Please design the palm of a soft robotic hand; we build five a year. Datum: the stand's centreline at the wrist plane, x out of the palm, y to the thumb, z up.

Five identical rubber digits have solid roots, 20 long, 16 wide and 15 deep, with a 6 x 1.5 mm notch in each flank, 11 and 14 mm below the first groove. The fingers' first grooves lie at y = 26, 5, -16.5, -35.5 and z = 107.5, 112.5, 106, 92.5, splayed -3, 6, 13 and 20° from the thumb side. The thumb's is at (21.5, 21.5, 68), leaning 41° forward.

Under air the first rib swells 0.4 mm per flank. A 4 mm tube, bend radius 20, leaves each root. A fingertip push loads a root with 98 N·mm.

The forearm is 54 wide at the wrist, from x = -34.5 to -9; its rear shell comes off. Its inner faces carry level rails 20 mm below the wrist, and M3 screws enter each flank at x = -22, z = -5 and -14. Separate covers will close the palm. Digits must be replaceable; width at most 90 mm.

Digits that must come out again are laid in sideways: the fingers' sockets open at the back, the thumb's at the underside of its mound. Ridges in each socket fill the root's notches with 0.1 mm of squeeze, so a pull can't draw the digit out. From the first groove on, the mouths flare 1 mm a side to let the rib swell.

The given finger places leave only about 3 mm between the index and middle sockets. Overall width is 80 mm.

Behind the palm, a room open to the back takes the tubes, and a comb with four 6 mm slots keeps the fingers' tubes apart. The thumb's tube has its own passage through the mound.

A 24 mm tongue, grooved for the rails, slides forward onto them while the forearm's rear shell is off, and carries four M3 inserts; seven M2 inserts take the covers. This shape would need a complex mould, so it is printed in PLA, upright on the tongue, with supports under the overhangs.

The part in build123d (millimetres):

```python
"""Palm."""

import functools
import math
from build123d import *

BOARD = 200
COLLAR_W = 73
FOREARM_H = 91.5
WRIST_FRONT = -9
WRIST_W = 54
WRIST_R = 1.5
SHELL_WALL = 2.5
TAB_T = 2  # each shell reaches under the other with two tabs
WRIST_TAB_END = -27.5
RAIL_Z, RAIL_L, RAIL_W, RAIL_H = FOREARM_H - 20, 16, 3.6, 1.2  # on each wrist tab; the palm's tongue slides onto it
RAIL_PLAY = 0.2  # the tongue's grooves are this much wider on each side, so that the palm can lift 0.5
PLAY = 0.3  # at each face of printed pieces that slide together
CORE_INSET = SHELL_WALL + TAB_T + 2 * PLAY  # the tongue's flanks lie this far under the forearm's skin
WRIST_SCREW_X = -22
WRIST_SCREW_Z = (FOREARM_H - 5, FOREARM_H - 14)
SIDE_LEAN = math.atan((COLLAR_W - WRIST_W) / 2 / FOREARM_H)
PALM_BACK = -31
NECK_H = 17.5
LITTLE_SIDE = [(-40.5, 51), (-44.5, 86.5)]  # y, z: arc from the neck to the knuckle
KNUCKLE_TOP = (1, 106)
THUMB_SIDE = 35.5
THUMB_SIDE_Z = (45, 99.5)  # its straight stretch
SCOOP = [(-10.5, 108), (-9.2, 91), (-4.4, 78.4), (5.4, 68.6), (19, 63), (32, 61.8), (46, 62.2)]  # x, z: top of the mound
HOLLOW = [(-9.6, -48), (-8.4, -30), (-5, -16), (1.5, -5), (11, 2.6), (25, 6.9), (46, 7.9)]  # x, y: its inner wall
HEEL = [(WRIST_FRONT, 10), (-7.3, 15), (-2.5, 17.8)]  # x, z: arc from the wrist into the mound's underside
HEEL_SLOPE = 12
MOUND_R = 4
MOUND_TIP = 40
KNUCKLE_R = 2.5
EDGE_CHAMFER, EDGE_RUN_OUT = 2.5, 8
PALM_WALL = 3
ROOM_TOP = [(-36, 62), (0, 81), (30, 76)]  # y, z: tube room under the sockets
DUCT_W = 28
DUCT_FLARE = (14, 30)  # z where it starts and ends
TONGUE_L = 24
COMB_Z, COMB_T, COMB_H, COMB_SLOT = 44, 3, 12, 6  # rib that keeps the tubes apart
THUMB_DUCT = [(-16, 3), (-13, 10), (-10, 18), (-3, 22.5), (8, 25), (18.5, 38.5), (5, 49.5), (-14.5, 35), (-16, 35)]  # x, z
THUMB_DUCT_Y = (9, 25)
COVER_SCREWS = [(31, 61), (-37.5, 61), (21.5, 10), (-21.5, 10)]  # y, z
COVER_BOSS = 7.5
HOOKS = [(16.1, 2), (-3.6, 3)]  # y, width: they hold the cover's top down on both sides of the middle finger
HOOK_Z, HOOK_L, HOOK_DEEP = 96, 7, 3.5  # each slants down into the palm at 45 degrees
HOOK_SLOT_W, HOOK_LAND = 11, 1.5  # the land clears the throat
THUMB_COVER_T = 2.5
THUMB_COVER_END = -45.5
THUMB_BOSS = 1  # the thumb lies this far inside its cover, whose boss reaches into the socket and presses the root
THUMB_COVER_Y = 0  # its inner corner is clipped here, and lies against a stop on the palm
THUMB_SCREWS = [(32.5, -2.5), (10.5, -4.5), (31.5, -27.5)]  # y, and along the thumb from its first groove
PITCH = 10
DIGIT_W = 16
DIGIT_D = 15
GROOVE_W = 2
ROOT_L = 20
ROOT_PRESS = 0.1  # the socket's ridges grip the rubber lightly: what they displace bulges against the cover
NOTCHES = {-1: -14, 1: -11}  # side: place; staggered, so that the socket's ridges take a digit one way round only
NOTCH_W, NOTCH_DEEP = 6, 1.5
INLET_DEPTH = 8
MOUTH_AT, MOUTH_L = -GROOVE_W / 2, 3
FLANK_ROOM = 1
MOUTH_R = 0.6  # on the thumb cover's lip, and on the socket's edge at the thumb's pad
SOCKET_FLOOR = PALM_BACK + DIGIT_D
FINGERS = {"Index": (26, 107.5, -3), "Middle": (5, 112.5, 6), "Ring": (-16.5, 106, 13), "Little": (-35.5, 92.5, 20)}  # y, z, splay
THUMB_AT, THUMB_LEAN = (21.5, 21.5, 68), 41
THUMB_DEPTH = DIGIT_D + THUMB_BOSS  # of its socket
DIGITS = ["Thumb", *FINGERS]
BARB_L = 7
STEM_FLANGE_T = 1.5
STEM_SLOT = 8
YOKE_AT, YOKE_L, YOKE_W = STEM_FLANGE_T + PLAY, 3, 4.8  # the slot narrows behind the flange and takes a pull on the tube
COMB_LANES = {"Index": 16, "Middle": 5, "Ring": -5, "Little": -16}  # y
INSERT_HOLE = {2: 3, 3: 4}  # as the inserts' sheet asks; their knurls are larger, and melt in
INSERT_HOLE_L = {2: 4.5, 3: 6.7}
LEAD_IN = 0.3
DOWN = (Align.CENTER, Align.CENTER, Align.MAX)


def digit_place(name):
    """A digit's frame in the palm."""
    if name == "Thumb":
        lean = math.radians(THUMB_LEAN)
        return Plane(THUMB_AT, (-math.cos(lean), 0, math.sin(lean)), (math.sin(lean), 0, math.cos(lean))).location
    y, z, splay = FINGERS[name]
    return Pos(SOCKET_FLOOR, y, z) * Rot(splay, 0, 0)


def side_screw(x, z, side, depth=0.0):
    """A screw's seat on the forearm's leaning flank, or that far under it."""
    normal = Vector(0, side * math.cos(SIDE_LEAN), math.sin(SIDE_LEAN))
    return Plane(Vector(x, side * (COLLAR_W / 2 - z * math.tan(SIDE_LEAN)), z) - normal * depth, (1, 0, 0), normal).location


def wrist_screws(depth=0.0):
    return [side_screw(WRIST_SCREW_X, z, side, depth) for side in (-1, 1) for z in WRIST_SCREW_Z]


def cover_screws(out=0.0):
    return [Pos(PALM_BACK - out, y, z) * Rot(0, -90, 0) for y, z in COVER_SCREWS]


def thumb_screws(out=0.0):
    return [digit_place("Thumb") * Pos(-THUMB_DEPTH - out, THUMB_AT[1] - y, s) * Rot(0, -90, 0) for y, s in THUMB_SCREWS]


def insert_holes(places, d, length=None):
    """Blind holes for heat-set inserts, each with a lead-in."""
    with BuildPart() as holes:
        with Locations(*places):
            Cylinder(INSERT_HOLE[d] / 2, length or INSERT_HOLE_L[d], align=DOWN)
            Cone(INSERT_HOLE[d] / 2, INSERT_HOLE[d] / 2 + LEAD_IN, LEAD_IN, align=DOWN)
    return holes.part


def flank_section(x, inset):
    """The forearm's two flat flanks seen from the front, that far inside them."""
    foot, wrist = (w / 2 - inset / math.cos(SIDE_LEAN) for w in (COLLAR_W, WRIST_W))
    with BuildSketch(Plane.YZ.offset(x)) as section:
        Polygon((-foot, 0), (foot, 0), (wrist, FOREARM_H), (-wrist, FOREARM_H), align=None)
    return section.sketch


def between_flanks(inset):
    with BuildPart() as wedge:
        extrude(flank_section(0, inset), amount=COLLAR_W, both=True)
    return wedge.part


def rails(inset, length, wider=0.0):
    """A rail along the inside of each flank at the wrist, standing that far under the skin, with a lead-in at its rear end."""
    foot, crest = RAIL_W / 2 + wider + PLAY, RAIL_W / 2 + wider - RAIL_H
    with BuildPart() as rail:
        with BuildSketch(Plane.YZ):
            Polygon((-foot, PLAY), (-crest, -RAIL_H), (crest, -RAIL_H), (foot, PLAY), align=None)
        extrude(amount=length, dir=(1, 0, 0))
        chamfer(rail.edges().group_by(Axis.X)[0].sort_by(Axis.Z)[:3], LEAD_IN)
    return [side_screw(WRIST_TAB_END, RAIL_Z, side, inset) * rail.part for side in (-1, 1)]


def palm_outline(x, inset=0.0, neck_inset=0.0):
    """The hand seen from its back, in the plane at x."""
    neck = WRIST_W / 2 - neck_inset
    (bulge_y, bulge_z), (knuckle_y, knuckle_z) = LITTLE_SIDE
    knuckle = (knuckle_y + inset, knuckle_z - inset / 2)
    corner, shoulder = (THUMB_SIDE - inset, THUMB_SIDE_Z[1] - inset), (THUMB_SIDE - inset, THUMB_SIDE_Z[0])
    with BuildSketch(Plane.YZ.offset(x)) as outline:
        with BuildLine():
            Polyline((neck, NECK_H), (neck, 0), (-neck, 0), (-neck, NECK_H))
            ThreePointArc((-neck, NECK_H), (bulge_y + inset, bulge_z), knuckle)
            ThreePointArc(knuckle, (KNUCKLE_TOP[0], KNUCKLE_TOP[1] - inset), corner)
            Line(corner, shoulder)
            TangentArc(shoulder, (neck, NECK_H), tangent=(0, -1))
        make_face()
    return outline.sketch


def thumb_seam(out=0.0):
    """The plane behind the thumb on which its cover lies; the normal points out of the mound."""
    return Plane(digit_place("Thumb") * Pos(-THUMB_DEPTH - out, 0, 0) * Rot(0, -90, 0))


def under_thumb(out):
    """All that lies beyond that plane, in front of the wrist."""
    with BuildPart() as beyond:
        with Locations((HEEL[-1][0], 0, 0)):
            Box(BOARD, BOARD, BOARD, align=(Align.MIN, Align.CENTER, Align.MIN))
        split(bisect_by=thumb_seam(out), keep=Keep.TOP)
    return beyond.part


@functools.cache
def hand_blank():
    """Palm, thumb mound and thumb cover as one solid, with sharp edges."""
    far = SCOOP[-1][0]
    heel_end = (far, HEEL[-1][1] + (far - HEEL[-1][0]) * math.tan(math.radians(HEEL_SLOPE)))
    with BuildPart() as blank:
        extrude(palm_outline(PALM_BACK), amount=far - PALM_BACK - 1, dir=(1, 0, 0))
        with BuildSketch(Plane.XZ.offset(BOARD / 2)):
            with BuildLine():
                Spline(*SCOOP)
                Polyline(SCOOP[-1], (far, SCOOP[0][1]), SCOOP[0])
            make_face()
        extrude(amount=BOARD, dir=(0, 1, 0), mode=Mode.SUBTRACT)
        with BuildSketch():
            with BuildLine():
                Spline(*HOLLOW)
                Polyline(HOLLOW[-1], (far, HOLLOW[0][1]), HOLLOW[0])
            make_face()
        extrude(amount=SCOOP[0][1], dir=(0, 0, 1), mode=Mode.SUBTRACT)
        with BuildSketch(Plane.XZ.offset(BOARD / 2)):
            with BuildLine():
                ThreePointArc(*HEEL)
                Polyline(HEEL[-1], heel_end, (far, 0), (WRIST_FRONT, 0), HEEL[0])
            make_face()
        extrude(amount=BOARD, dir=(0, 1, 0), mode=Mode.SUBTRACT)
        add(under_thumb(THUMB_COVER_T), mode=Mode.SUBTRACT)
    return blank.part


def edge_near(part, *points):
    return [min(part.edges(), key=lambda edge: edge.distance_to(p)) for p in points]


@functools.cache
def hand_skin():
    """The same with its edges rounded."""
    x, z = SCOOP[3]
    with BuildPart() as skin:
        add(hand_blank())
        fillet(edge_near(skin, (HEEL[-1][0] + 2 * MOUND_R, THUMB_DUCT_Y[0], NECK_H)), MOUND_R)
        fillet(edge_near(skin, (x, 0, z), (x, THUMB_SIDE, z)), MOUND_R)
        fillet(edge_near(skin, (SCOOP[0][0], *KNUCKLE_TOP)), KNUCKLE_R)
        split(bisect_by=Plane.YZ.offset(MOUND_TIP), keep=Keep.BOTTOM)
        side = Edge.make_three_point_arc(*[(WRIST_FRONT, y, z) for y, z in ((-WRIST_W / 2, NECK_H), *LITTLE_SIDE)])
        with BuildSketch(Plane(side @ 0, (1, 0, 0), side % 0)) as bevel:  # chamfer along the little finger's edge
            Polygon((-EDGE_CHAMFER - 1, -1), (EDGE_CHAMFER, -1), (EDGE_CHAMFER, 2 * EDGE_CHAMFER), align=None)
        revolve(axis=Axis(side.arc_center, (-1, 0, 0)), revolution_arc=45, mode=Mode.SUBTRACT)
        extrude(bevel.sketch, amount=2 * EDGE_RUN_OUT, dir=(EDGE_CHAMFER / 2, -EDGE_CHAMFER / 2, -EDGE_RUN_OUT), mode=Mode.SUBTRACT)
        for flank in (-1, 1):  # the forearm's round corners run on up the neck
            fillet(edge_near(skin, (WRIST_FRONT, flank * WRIST_W / 2, HEEL[0][1] / 2)), WRIST_R)
        fillet(edge_near(skin, ((PALM_BACK + WRIST_FRONT) / 2, *LITTLE_SIDE[1])), WRIST_R)
    return skin.part


def thumb_cover_room(gap=0.0):
    with BuildPart() as room:
        with Locations(digit_place("Thumb") * Pos(-THUMB_DEPTH, THUMB_AT[1] - THUMB_COVER_Y + gap, THUMB_COVER_END - gap)):
            Box(DIGIT_D, BOARD, BOARD, align=(Align.MAX, Align.MAX, Align.MIN))
    return room.part


def root_outline(length, tight=0.0):
    """A digit seen from its gripping face, with the notches of its root; its socket is that much tighter at the ridges."""
    with BuildSketch() as outline:
        with Locations((-ROOT_L, 0)):
            Rectangle(ROOT_L + length, DIGIT_W, align=(Align.MIN, Align.CENTER))
        with Locations(*[(at, side * DIGIT_W / 2) for side, at in NOTCHES.items()]):
            Rectangle(NOTCH_W + 2 * tight, 2 * (NOTCH_DEEP + tight), mode=Mode.SUBTRACT)
    return outline.sketch


GRIP_FACE = Plane((0, 0, 0), (0, 0, 1), (-1, 0, 0))  # of a digit's root; the normal points to its back


@functools.cache
def socket(depth):
    """Room for a digit's root and its stem, open toward the cover. Its mouth flares, so that the first rib swells freely."""
    flank, mouth = DIGIT_W / 2, (MOUTH_AT + MOUTH_L, DIGIT_W / 2 + FLANK_ROOM)
    with BuildPart() as room:
        with BuildSketch(GRIP_FACE):
            with BuildLine():
                TangentArc((MOUTH_AT, flank), mouth, tangent=(1, 0))
                Polyline(mouth, (2 * PITCH, mouth[1]), (2 * PITCH, 0), (MOUTH_AT, 0), (MOUTH_AT, flank))
            make_face()
            mirror(about=Plane.XZ)
            add(root_outline(MOUTH_AT, ROOT_PRESS))
        extrude(amount=depth + THUMB_COVER_T + 1)
        with BuildSketch(GRIP_FACE.offset(depth - LEAD_IN)):
            add(root_outline(2 * PITCH, ROOT_PRESS))
        extrude(amount=LEAD_IN, taper=-45)
        with BuildSketch(GRIP_FACE.offset(INLET_DEPTH - STEM_SLOT / 2)):
            with Locations((-ROOT_L, 0)):
                Rectangle(2 * BARB_L, STEM_SLOT, align=(Align.MAX, Align.CENTER))
            with Locations(*[(-ROOT_L - YOKE_AT, side * (STEM_SLOT + YOKE_W) / 4) for side in (-1, 1)]):
                Rectangle(YOKE_L, (STEM_SLOT - YOKE_W) / 2, align=(Align.MAX, Align.CENTER), mode=Mode.SUBTRACT)
        extrude(amount=DIGIT_D)
    return room.part


def hook_view(play=0.0):
    """A hook of the back cover seen from the side, or its slot with that play above and behind it. Its lower face bears on the palm."""
    deep, top = HOOK_DEEP + play, HOOK_Z + HOOK_L + play
    land = [(PALM_BACK, HOOK_Z - HOOK_LAND), (PALM_BACK + HOOK_LAND, HOOK_Z - HOOK_LAND)] if play else [(PALM_BACK, HOOK_Z)]
    with BuildSketch() as view:
        Polygon(*land, (PALM_BACK + deep, HOOK_Z - deep), (PALM_BACK + deep, top - deep), (PALM_BACK, top), align=None)
    return view.sketch


with BuildPart() as tongue:
    with Locations((PALM_BACK, 0, 0)):
        Box(WRIST_FRONT - PALM_BACK - SHELL_WALL - 2 * PLAY, WRIST_W, TONGUE_L, align=(Align.MIN, Align.CENTER, Align.MAX))
    add(Pos(0, 0, -FOREARM_H) * between_flanks(CORE_INSET), mode=Mode.INTERSECT)
    chamfer(tongue.faces().sort_by(Axis.Z)[0].edges(), 2 * LEAD_IN)
    add([Pos(-LEAD_IN - PLAY, 0, -FOREARM_H) * rail for rail in rails(CORE_INSET, 2 * RAIL_L, RAIL_PLAY)], mode=Mode.SUBTRACT)
with BuildPart() as room:  # the tubes' room, open toward the back cover
    with BuildSketch(Plane.YZ.offset(PALM_BACK)):
        add(Plane.YZ.offset(PALM_BACK).to_local_coords(palm_outline(PALM_BACK, PALM_WALL, PALM_WALL)))
        Polygon((-DUCT_W / 2, DUCT_FLARE[0]), (-THUMB_SIDE, DUCT_FLARE[1]), (-2 * THUMB_SIDE, ROOM_TOP[0][1]), *ROOM_TOP,
                (THUMB_SIDE, DUCT_FLARE[1]), (DUCT_W / 2, DUCT_FLARE[0]), align=None, mode=Mode.INTERSECT)
        with Locations((0, -TONGUE_L)):
            Rectangle(DUCT_W, TONGUE_L + DUCT_FLARE[1], align=(Align.CENTER, Align.MIN))
        with Locations(*COVER_SCREWS):
            Circle(COVER_BOSS / 2, mode=Mode.SUBTRACT)
        with Locations(*[(y + math.copysign(COVER_BOSS / 2, y), z) for y, z in COVER_SCREWS]):  # each boss runs into the side wall
            Rectangle(COVER_BOSS, COVER_BOSS, mode=Mode.SUBTRACT)
    extrude(amount=DIGIT_D)
    with BuildPart(mode=Mode.SUBTRACT):  # comb
        with Locations((SOCKET_FLOOR, 0, COMB_Z)):
            Box(COMB_H, 2 * WRIST_W, COMB_T, align=(Align.MAX, Align.CENTER, Align.CENTER))
        with Locations(*[(SOCKET_FLOOR, y, COMB_Z) for y in COMB_LANES.values()]):
            Box(COMB_H, COMB_SLOT, COMB_T, align=(Align.MAX, Align.CENTER, Align.CENTER), mode=Mode.SUBTRACT)
with BuildPart() as palm:
    add(hand_skin())
    add(thumb_cover_room(PLAY), mode=Mode.SUBTRACT)
    add(tongue.part)
    add(room.part, mode=Mode.SUBTRACT)
    add([digit_place(name) * socket(THUMB_DEPTH if name == "Thumb" else DIGIT_D) for name in DIGITS], mode=Mode.SUBTRACT)
    fillet(edge_near(palm, (digit_place("Thumb") * Pos(1, 0, -PITCH / 2)).position), MOUTH_R)
    with BuildSketch(*[Plane.XZ.offset(-y) for y, _ in HOOKS]):
        add(hook_view(2 * PLAY))
    extrude(amount=HOOK_SLOT_W / 2, both=True, mode=Mode.SUBTRACT)
    with BuildSketch(Plane.XZ.offset(-THUMB_DUCT_Y[0])):
        Polygon(*THUMB_DUCT, align=None)
    extrude(amount=THUMB_DUCT_Y[1] - THUMB_DUCT_Y[0], dir=(0, 1, 0), mode=Mode.SUBTRACT)
    add(insert_holes(cover_screws() + thumb_screws(), 2), mode=Mode.SUBTRACT)
    add(insert_holes([Pos(0, 0, -FOREARM_H) * p for p in wrist_screws(CORE_INSET)], 3), mode=Mode.SUBTRACT)

result = palm.part
```
